On the lift gearmotor of a slab loader, a sprocket sits on a horizontal shaft end, and this piece keeps it from walking off. The sprocket's hub has a 50 mm bore with a 1 mm chamfer and is 90 mm across outside; the shaft stops 1 mm inside the hub's outer face and has an M16 thread, 36 mm deep, in its end. Chains pull 10.7 kN across the shaft, of which a degree of misalignment turns about 190 N along it, while the M16 screw is tightened to 20 kN; the place is dusty and wet, and 30 pieces a year are enough.

The screw's clamp loads this disc far more than the chains do. Because the shaft stops 1 mm short, the disc presses on the hub and not on the shaft, which is what holds the sprocket against its shoulder.

At 64 mm diameter it bears on a ring 6 mm wide outside the chamfered bore and stays well inside the hub's 90 mm.

Between the screw's head and that ring the disc bends like a plate. Across its diameter the moment is 20 kN × 18.6 mm / π = 118 N m. With 10 mm thickness and a 17.5 mm hole that makes 153 MPa, below the 235 MPa of S235. Full torque for an M16 would overload it, so the tightening limit belongs on the drawing.

It is laser cut from plate and painted, with no machining.

CAD program (CadQuery, mm):

```python
"""Sprocket washer."""

import cadquery as cq

CLEAR = {5: 5.5, 6: 6.6, 8: 9, 10: 11, 12: 13.5, 16: 17.5, 20: 22}  # clearance holes, ISO 273 medium
SPROCKET_WASHER = (64, 10)

d, length = SPROCKET_WASHER
result = cq.Workplane("XY").circle(d / 2).circle(CLEAR[16] / 2).extrude(length)
```
